A small air cylinder swings a safety hook. A pair of these parts, fixed to the hook, holds the cylinder's rear eye between them.

- Base: a flat steel plate on the hook.
- The eye's axis is 20 mm above the plate. The eye is 11.6 mm wide and has a 13 mm radius.
- A 12 mm pin passes through both parts and the eye. Its grip is 24 mm over the pair's outer faces, with 12 mm between them.
- The cylinder turns about the pin as the hook swings.
- Force: up to 480 N, from a 32 mm bore at 6 bar, pushing or pulling.
- 24 a year, indoors.

Each of the pair takes half the force, 240 N. On a 12 mm pin and 6 mm of thickness that is 3.3 MPa of bearing pressure, so strength does not decide the shape.

The pin's grip leaves 6 mm for each lug, which is also thick enough to weld without distortion. The outline is a 15 mm radius round the hole, running down to a 36 mm wide foot. The wide foot gives the weld length against the push and pull along the cylinder. About 9 mm of steel stay round the hole.

The profile is laser-cut from S355. The hole is 12.2 mm, so the pin goes in by hand. The two lugs must line up, and holes cut to size leave nothing to ream, so the lugs are welded with a 12 mm pin through both and a 12 mm spacer between them.

The model, in build123d:

```python
"""Ram lug, lying flat: the pin's axis is z through the origin, and the foot stands on the plate at y = -20."""

from math import acos, atan2, cos, degrees, hypot, radians, sin
from build123d import *

HOOK_TUBE = (60, 60, 3, 6)
HOOK_EYE_T = 10
EAR = 60
RAM_LUG_T = 6
SHORT_PIN = (12, 24, 9, 1.15, 0)
PIN_PLAY = 0.2
CUT = Mode.SUBTRACT
HANGING = (Align.CENTER, Align.CENTER, Align.MAX)


def polar(r, angle):
    return r * cos(radians(angle)), r * sin(radians(angle))


def drill(d, depth, places):
    with Locations(*places):
        Cylinder(d / 2, depth, align=HANGING, mode=CUT)


def hull(*circles):
    """The taut outline round circles (x, y, radius), given anticlockwise."""
    normals = [degrees(atan2(b[1] - a[1], b[0] - a[0]) - acos((a[2] - b[2]) / hypot(b[0] - a[0], b[1] - a[1]))) for a, b in zip(circles, circles[1:] + circles[:1])]
    rim = lambda c, angle: Vector(c[:2]) + Vector(polar(c[2], angle))
    with BuildSketch() as outline:
        with BuildLine():
            for k, (here, ahead) in enumerate(zip(circles, circles[1:] + circles[:1])):
                if here[2]:
                    ThreePointArc(rim(here, normals[k - 1]), rim(here, normals[k - 1] + (normals[k] - normals[k - 1]) % 360 / 2), rim(here, normals[k]))
                Line(rim(here, normals[k]), rim(ahead, normals[k]))
        make_face()
    return outline.sketch


low = HOOK_TUBE[1] / 2 + HOOK_EYE_T - EAR
with BuildPart() as lug:
    extrude(hull((-18, low, 0), (18, low, 0), (0, 0, 15)), amount=RAM_LUG_T)
    drill(SHORT_PIN[0] + PIN_PLAY, RAM_LUG_T, [Pos(0, 0, RAM_LUG_T)])

result = lug.part
```
